Design the front cover of a waiter robot's belly. Heights are from the floor; depths run forward from the vertical plane of the side seams.

1. Below lies the base's collar: top at 200 mm, 346 mm wide, front edge 224 mm forward. Its top edge is rounded to 8 mm.
2. Above, from 620.4 mm, follows the chest cover, 141 mm to each side and 149 mm deep there.
3. At the side seams it meets the back cover. Half widths are 180 mm at 200 high, 205 at 300, 207 at 370, 180 at 510 and 141 at 620.
4. Visible gaps of 0.8 mm. The back cover begins 0.4 mm behind the plane of the side seams.
5. Three ultrasonic pairs look out at 286 mm high, in the middle and 126 mm to each side. Each pair has two 16 mm cans, 24 mm apart. The outer pairs should look mostly forward.
6. Lugs are bonded inside, beside the seams.
7. It takes a 100 N hand push and daily wiping.
8. 150 a year.

At 150 a year a cover over 400 mm wide doesn't pay for an injection mould, so it is vacuum formed in ABS with a 3 mm wall, then painted. It pulls off the tool forward, and the edges at the side seams have 1.5 degrees of draft.

The foot is 230 mm deep, so it stands 6 mm out over the collar's front edge. The form swells to 248 mm at 300 high and draws in to the chest's 149.

In plan the lower belly is squarer than an ellipse. This turns the outer sensor pairs only 25 to 30 degrees outward; on an ellipse they would look out at over 40. The six holes are 16.2 mm, an easy fit on the cans, and each pair is drilled square to the surface at its middle. Top and bottom edges stop short of their neighbours to leave the gaps. At the foot the 0.8 mm is only the height over the collar's top: the wall's inner face lies 3 mm outside the collar's front edge, and that edge is rounded, so the slot there is about 6 mm wide. It opens downward, and the overhang hides it from above.

The part in CadQuery (millimetres):

```python
"""Belly front. z is the height above the floor; the plane of the side seams is y = 0, and forward is -y."""

from math import cos, hypot, pi, radians, sin, tan
import cadquery as cq

WALL = 3  # wall of every formed shell
SEAM = 0.8  # gap between two shells
COLLAR_TOP = 200
# height, half width, depth to the front, fullness
BODY_ROWS = [
    (160, 163, 212, 3.2),  # run-out of the forming tool
    (200, 180, 230, 3.2),
    (240, 194, 241, 3.3),
    (300, 205, 248, 3.3),
    (370, 207, 245, 3.1),
    (440, 198, 231, 2.7),
    (510, 180, 205, 2.4),
    (570, 158, 173, 2.2),
    (620, 141, 149, 2.1),
    (680, 131, 133, 2.0),
    (740, 125, 125, 2.0),
    (790, 116, 116, 2.0),
    (840, 99, 99, 2.0),
    (888, 73, 73, 2.0),
    (920, 54, 54, 2.0),  # run-out of the forming tool
]
BODY_DRAFT = 1.5
WAIST_Z = 620
SONAR_PITCH = 24
SONAR_HOLE = 16.2
BELLY_SONAR_Z, BELLY_SONAR_X = 286, 126
PLATE_T = 4
FAR = 1500


def blend(rows, s):
    """The row at s, on smooth curves through all rows."""
    k = min(max(sum(r[0] <= s for r in rows) - 1, 0), len(rows) - 2)
    before, a, b, after = rows[max(k - 1, 0)], rows[k], rows[k + 1], rows[min(k + 2, len(rows) - 1)]
    h = b[0] - a[0]
    t = (s - a[0]) / h
    return [(1 + 2 * t) * (1 - t) ** 2 * p + t * t * (3 - 2 * t) * q
            + h * t * (1 - t) ** 2 * (q - o) / (b[0] - before[0]) + h * t * t * (t - 1) * (r - p) / (after[0] - a[0])
            for o, p, q, r in zip(before, a, b, after)][1:]


def body_arch(z):
    """Points of a forward arch whose drafted legs run on a little behind its foot."""
    half, high, power = blend(BODY_ROWS, z)
    points = []
    for k in range(-1, 26):
        c, s = cos(k * pi / 24), sin(k * pi / 24)
        size = (abs(c) ** power + max(s, 0) ** power) ** (-1 / power)
        points.append(cq.Vector(-size * c * (half - size * s * high * tan(radians(BODY_DRAFT))), -size * s * high, 0))
    return points


def body_form(inset):
    """The front of belly and chest, about the spine: a smooth solid through the arches."""
    sections = []
    for z in range(BODY_ROWS[0][0], BODY_ROWS[-1][0] + 1, 20):
        here, before, after, points = body_arch(z), body_arch(z - 1), body_arch(z + 1), []
        for k, p in enumerate(here):
            along = (here[min(k + 1, len(here) - 1)] - here[max(k - 1, 0)]).normalized()
            out = cq.Vector(along.y, -along.x, 0)
            shift = inset * hypot(1, (after[k] - before[k]).dot(out) / 2)
            points.append(p - out * shift + cq.Vector(0, 0, z))
        sections.append(cq.Wire.assembleEdges([
            cq.Edge.makeSpline(points, parameters=[float(k) for k in range(len(points))]),
            cq.Edge.makeLine(points[-1], points[0]),
        ]))
    return cq.Solid.makeLoft(sections)


def on_body(form, x, z):
    """A plane on the outside of the body at x and z, with its normal out of the shell."""
    line = cq.Edge.makeLine(cq.Vector(x, 0, z), cq.Vector(x, -FAR, z))
    point = min((v.Center() for v in line.intersect(form).Vertices()), key=lambda p: p.y)
    skin = max(form.Faces(), key=lambda f: f.Area())
    out = skin.normalAt(point)
    return cq.Plane(origin=point, xDir=cq.Vector(0, 0, 1).cross(out), normal=out)


def make_belly_front():
    form = body_form(0)
    low, high = COLLAR_TOP + SEAM, WAIST_Z - SEAM / 2
    bounds = (
        cq.Workplane("XY")
        .box(2 * FAR, FAR, high - low, centered=(True, False, False))
        .translate((0, -FAR - SEAM / 2, low))
    )
    belly = cq.Workplane(obj=form).intersect(bounds).cut(cq.Workplane(obj=body_form(WALL)))

    depth, above = 8, PLATE_T + 1
    for x in (0, BELLY_SONAR_X, -BELLY_SONAR_X):
        cans = (
            cq.Workplane(on_body(form, x, BELLY_SONAR_Z))
            .workplane(offset=-depth)
            .rarray(SONAR_PITCH, 1, 2, 1)
            .circle(SONAR_HOLE / 2)
            .extrude(depth + above)
        )
        belly = belly.cut(cans)
    return belly


result = make_belly_front()
```
